Background: a rover carries its lead battery slung between two frame rails, where it keeps the weight low. This part is what the battery stands on.

From a datum at the middle of the battery's underside, x across the rover and y along it:
- Battery: 151 mm in x, 98 mm in y, 95 mm high, 3.7 kg.
- Four M5 screws from below hold the part to the rails, at x = ±100, y = ±30. Their seats are at z = 119.
- The rails' inner faces are at x = ±80.
- A separate hold-down, 30 mm wide, lands at z = 0 and needs an M5 thread at x = 0, y = ±65.
- Bumps of 3 g, so 109 N downward.
- Splashes and soil from below.
- The battery must come out downward with the part.
- 20 a year.

A hat section does the whole job in one strip: a floor, two walls and two flanges under the rails. Laser cutting and four bends suit 20 a year, and 2 mm 5052 aluminium bends well and resists the wet. It is powder coated as well.

The walls' inner faces stand at x = ±77, leaving 1.5 mm at each end of the battery. Outside they end at ±79, and the flanges run on under the rails to ±113. The strip is 100 mm wide, so the battery's base is fully carried.

Carried at its screws and loaded evenly, the part bends most in the floor: about 3.4 N m across 100 mm of sheet, or 51 MPa, about a quarter of the alloy's yield. The 6.6 mm screw holes take up the frame's welding error.

Two tongues, 30 mm wide, run out from the floor to y = ±77. Their 6.4 mm holes take pressed-in M5 nuts for the hold-down, because the sheet is too thin to tap.

The model, in OpenSCAD:

```openscad
// Battery tray. The battery stands on z = 0.

$fn = 96;
EPS = 0.01;

SIDES = [1, -1];
SHEET = 2;
BEND_R = 2;
CLEAR_6 = 6.6;  // clearance hole
CLINCH_5 = 6.4;  // shank
RIVET_NUT_HEAD_H = 1;
TUBE = 40;
RAIL_X = 100;
RAIL_TOP = 295;
BATTERY_Z = 135;
TRAY_HALF = 78;
TRAY_W = 100;
TRAY_EDGE = 113;
TRAY_BOLT_Y = 30;
STRAP_W = 30;
STRAP_BOLT_Y = 65;
STRAP_END = 77;
TRAY_H = RAIL_TOP - TUBE - RIVET_NUT_HEAD_H - BATTERY_Z;

function arc(centre, r, from, to, steps = $fn / 4) =
    [for (i = [0:steps]) let (a = from + (to - from) * i / steps) centre + r * [cos(a), sin(a)]];

module slab(width, length, radius, z0, z1) {
    translate([0, 0, z0])
        linear_extrude(z1 - z0)
            offset(r = radius)
                square([width - 2 * radius, length - 2 * radius], center = true);
}

// Half of the bent strip, from the end of the flange to the middle of the floor.
module half_section() {
    flange_bend = [TRAY_HALF + SHEET / 2 + BEND_R, TRAY_H - SHEET - BEND_R];
    floor_bend = [TRAY_HALF - SHEET / 2 - BEND_R, BEND_R];
    polygon(concat(
        [[TRAY_EDGE + EPS, TRAY_H]],
        arc(flange_bend, BEND_R + SHEET, 90, 180),
        arc(floor_bend, BEND_R, 0, -90),
        [[0, 0], [0, -SHEET]],
        arc(floor_bend, BEND_R + SHEET, -90, 0),
        arc(flange_bend, BEND_R, 180, 90),
        [[TRAY_EDGE + EPS, TRAY_H - SHEET]]
    ));
}

module bent_sheet() {
    intersection() {
        rotate([90, 0, 0])
            linear_extrude(TRAY_W + 2 * EPS, center = true) {
                half_section();
                mirror([1, 0]) half_section();
            }
        // rounds the corners of the flanges
        slab(2 * TRAY_EDGE, TRAY_W, 5, -SHEET - 1, TRAY_H + 1);
    }
}

difference() {
    union() {
        bent_sheet();
        slab(STRAP_W, 2 * STRAP_END, 5, -SHEET, 0);  // tongues for the strap
    }
    for (end = SIDES)
        translate([0, end * STRAP_BOLT_Y, -SHEET - 1])
            cylinder(d = CLINCH_5, h = SHEET + 2);
    for (x = SIDES, y = SIDES)
        translate([x * RAIL_X, y * TRAY_BOLT_Y, TRAY_H - SHEET - 1])
            cylinder(d = CLEAR_6, h = SHEET + 2);
}
```
